A tape magazine 506 mm long, 3 kg when full, slides out to the front of a rack unit on this guide, which must lead it in, keep it straight and stop it from rolling over; the same guide serves left and right when turned half round, and 16,000 are needed a year. Measured from the magazine's open side and the sheet beneath, the magazine has a keel at 0 to 2.2 mm whose edge is 3.3 mm up, an underside rising from 7.7 to 8.4 mm, and at its back a rib at 80 to 81.8 mm whose top is 11.1 mm up. Its tapes stick 24 mm out of the open side, as low as 9.5 mm up. The sheet has M3 collars, up to 4.2 mm across and 1.2 mm high, at 64 mm (lengthwise 0 and ±185) and 39 mm (±253), where the rear one also holds a sensor 2.8 mm up; there are 536 mm between end walls, 9 mm of sheet on the open side with the last 2 mm turned up into a rim, a side wall at 85.3 mm whose bend starts at 84.3 mm, and air at 10 to 35 °C.

At 16,000 a year a moulding pays, and ABS slides well enough under 3 kg.

The keel runs between a fence and a rib with 0.3 mm on each side. Over the last 30 mm at both ends the two flare apart by 4.5 mm each, and ramps lead up onto the ribs, so the magazine finds its way in from either end. Its weight lies on two ribs, one beside the keel and one near the back.

Three hooks, each 24 mm long, reach over the magazine's back rib with 0.4 mm to spare and keep it from rolling. A window under each hook lets the mould form its underside without a slide.

The base is 2.8 mm thick, which sets the sensor's height, and four windows of 50 x 100 mm lighten it. The middle screw hole is round. The others are slots with 1.2 mm each way, while 253 mm of ABS grows about 0.3 mm over 15 K.

The part in FreeCAD (millimetres):

```python
"""Runner. The keel runs between a fence and a rib, which flare at both ends; the magazine lies on two ribs, under three hooks.

x = 134 is the magazine's open side, y = 0 the runner's middle, and z = 1.2 the top of the sheet beneath.
"""

import FreeCAD as App
import Part
from FreeCAD import Vector
from math import atan2, degrees, radians, sin, tan

SIDES = (1, -1)  # the runner's two ends
FLOOR = 1.2
DRAFT, WALL = 0.5, 2.2  # mouldings
ROOT = 0.6
COLLAR_CLEAR = 5
HALF = 221.5
INNER = HALF - FLOOR
MOUTH, SLOT_DEPTH, BACK = 134, 78, 2
TIER_Z = 11.6
SLOT_TAPER = SLOT_DEPTH * tan(radians(DRAFT))
BODY_Z = TIER_Z - SLOT_TAPER - BACK  # underside
BACK_RIB = 12.3  # top
BACK_RIB_H = 1.8
SENSOR_X = 173
RUNNER_L = 526
RUNNER_TOP = 4
RUNNER_PLAY = 0.3
FLARE = 4.5
FLARE_L = 30
HOLD_DOWNS, HOLD_DOWN_L = (-185, 0, 185), 24
RUNNER_SCREWS = [(198, y) for y in HOLD_DOWNS] + [(SENSOR_X, -253), (SENSOR_X, 253)]  # the last one holds the sensor too
SHELF_WINDOW, SHELF_WINDOWS = ((142, 192), (-50, 50)), [(0, 116 * (i - 1.5)) for i in range(4)]  # through the base, for lightness

HOLD_X, HOLD_Z = MOUTH + SLOT_DEPTH + BACK + 0.4, BACK_RIB + 0.4  # the hooks' lips
HOOK_WINDOW = [(HOLD_X - 4, FLOOR), (HOLD_X + BACK_RIB_H + 0.2, FLOOR), (HOLD_X + BACK_RIB_H, HOLD_Z), (HOLD_X, HOLD_Z)]


def polygon(points):
    return Part.Face(Part.makePolygon([*points, points[0]]))


def drafted(points, height, bend=0):
    """A wall on the plate, narrowing upward; the points run anticlockwise, and bend is the radius of its slight bends."""
    corners = [Vector(x, y, RUNNER_TOP) for x, y in points]
    up, inset = Vector(0, 0, 1), height * tan(radians(DRAFT))

    posts = []  # foot, head, and the arc that leads to the next post, if any
    for before, corner, after in zip(corners[-1:] + corners[:-1], corners, corners[1:] + corners[:1]):
        u, v = (corner - before).normalize(), (after - corner).normalize()
        turn = atan2(u.cross(v).z, u.dot(v))
        inward = (v - u) * (1 / sin(turn))
        if bend and abs(turn) < 1:
            reach = bend * tan(abs(turn) / 2)
            centre = corner + inward * (bend if turn > 0 else -bend)
            start, stop = corner - u * reach, corner + v * reach
            posts.append((start, start + up.cross(u) * inset + up * height, (centre, up, degrees(turn))))
            posts.append((stop, stop + up.cross(v) * inset + up * height, None))
        else:
            posts.append((corner, corner + inward * inset + up * height, None))

    lower, upper, faces = [], [], []
    for (foot, head, arc), (next_foot, next_head, _) in zip(posts, posts[1:] + posts[:1]):
        if arc:
            lower.append(Part.Vertex(foot).revolve(*arc))
            upper.append(Part.Vertex(head).revolve(*arc))
            faces.append(Part.makeLine(foot, head).revolve(*arc))
        else:
            lower.append(Part.makeLine(foot, next_foot))
            upper.append(Part.makeLine(head, next_head))
            faces.append(polygon([foot, next_foot, next_head, head]))
    faces += [Part.Face(Part.Wire(lower)), Part.Face(Part.Wire(upper))]
    return Part.Solid(Part.Shell(faces))


def hold_down(section):
    """A section as long as one of the runner's hooks, narrowing upward."""
    half = HOLD_DOWN_L / 2
    outline = [(-half, FLOOR), (half, FLOOR), (half - 0.8, 15), (0.8 - half, 15)]
    sides = polygon([Vector(HOLD_X - 10, y, z) for y, z in outline]).extrude(Vector(20, 0, 0))
    body = polygon([Vector(x, half, z) for x, z in section]).extrude(Vector(0, -HOLD_DOWN_L, 0))
    return body.common(sides)


def nearest(body, point):
    """The edge whose middle is nearest to the point."""
    return min(body.Edges, key=lambda e: e.CenterOfMass.distanceToPoint(Vector(*point)))


def fillet_nearest(body, points, radius):
    """Rounds the edges whose middles are nearest to the points."""
    return body.makeFillet(radius, [nearest(body, p) for p in points])


end, edge, top = RUNNER_L / 2, INNER - 2, HOLD_Z + 1.8
fence, rib, outer = MOUTH - RUNNER_PLAY - 2, MOUTH + WALL + RUNNER_PLAY, 207
thickness = RUNNER_TOP - FLOOR


def under(x):
    return BODY_Z + (x - MOUTH) * tan(radians(DRAFT))


def line(x, flare):
    return [(x + flare, -end), (x, FLARE_L - end), (x, end - FLARE_L), (x + flare, end)]


# plate, with a pad at each hook
plate = [*line(fence, -FLARE), (outer + 5, end), (outer + 5, -end)]
runner = polygon([Vector(x, y, FLOOR) for x, y in plate]).extrude(Vector(0, 0, thickness))
pad_l = HOLD_DOWN_L + 12
pads = [Part.makeBox(edge - outer, pad_l, thickness, Vector(outer, y - pad_l / 2, FLOOR)) for y in HOLD_DOWNS]
runner = runner.fuse(pads)

(x0, x1), (y0, y1) = SHELF_WINDOW
window = Part.makeBox(x1 - x0, y1 - y0, thickness, Vector(x0, y0, FLOOR))
window = window.makeFillet(5, [e for e in window.Edges if abs(e.Vertexes[0].Z - e.Vertexes[1].Z) > 1])
for x, y in SHELF_WINDOWS:
    runner = runner.cut(window.translated(Vector(x, y, 0)))

# fence and ribs
fence_wall = drafted(line(fence + 2, -FLARE) + line(fence, -FLARE)[::-1], 10.2 - RUNNER_TOP)
rib_wall = drafted(line(rib + 2, FLARE) + line(rib, FLARE)[::-1], under(rib) - RUNNER_TOP, FLARE_L)
outer_wall = drafted(
    [(outer + 2, -end), (outer + 2, end), (outer, end), (outer, -end)],
    under(outer) - RUNNER_TOP,
)
runner = runner.fuse([fence_wall, rib_wall, outer_wall]).removeSplitter()

roots = [(x, 0, RUNNER_TOP) for x in (fence + 2, rib, rib + 2, outer, outer + 2)]
roots += [(fence + 2 - FLARE / 2, s * (end - FLARE_L / 2), RUNNER_TOP) for s in SIDES]
runner = fillet_nearest(runner, roots, ROOT)
runner = runner.makeChamfer(ROOT, [nearest(runner, (rib, 0, under(rib)))])  # clears the keel's root

for s in SIDES:  # ramps up onto the ribs
    ramp = [(s * end, RUNNER_TOP + 1), (s * end, 10), (s * (end - FLARE_L), 10)]
    runner = runner.cut(polygon([Vector(MOUTH + 1, y, z) for y, z in ramp]).extrude(Vector(80, 0, 0)))

# hooks
hook = hold_down([(edge, FLOOR), (edge, RUNNER_TOP), (edge - 0.15, top), (HOLD_X, top), *HOOK_WINDOW[:0:-1]])
hook_window = hold_down(HOOK_WINDOW)
for y in HOLD_DOWNS:
    runner = runner.fuse(hook.translated(Vector(0, y, 0))).cut(hook_window.translated(Vector(0, y, 0)))
runner = runner.removeSplitter()
runner = fillet_nearest(runner, [(HOLD_X + BACK_RIB_H, y, HOLD_Z) for y in HOLD_DOWNS], ROOT)

# screw holes: round at the middle screw, and drawn out along y at the others
r, d = COLLAR_CLEAR / 2, 1.6 / 2
round_hole = Part.makeCylinder(r, thickness, Vector(0, 0, FLOOR))
slot = Part.Wire([
    Part.Arc(Vector(r, d, FLOOR), Vector(0, d + r, FLOOR), Vector(-r, d, FLOOR)).toShape(),
    Part.makeLine(Vector(-r, d, FLOOR), Vector(-r, -d, FLOOR)),
    Part.Arc(Vector(-r, -d, FLOOR), Vector(0, -d - r, FLOOR), Vector(r, -d, FLOOR)).toShape(),
    Part.makeLine(Vector(r, -d, FLOOR), Vector(r, d, FLOOR)),
])
long_hole = Part.Face(slot).extrude(Vector(0, 0, thickness))
for x, y in RUNNER_SCREWS:
    hole = round_hole if y == 0 else long_hole
    runner = runner.cut(hole.translated(Vector(x, y, 0)))

result = runner
Part.show(result)
```
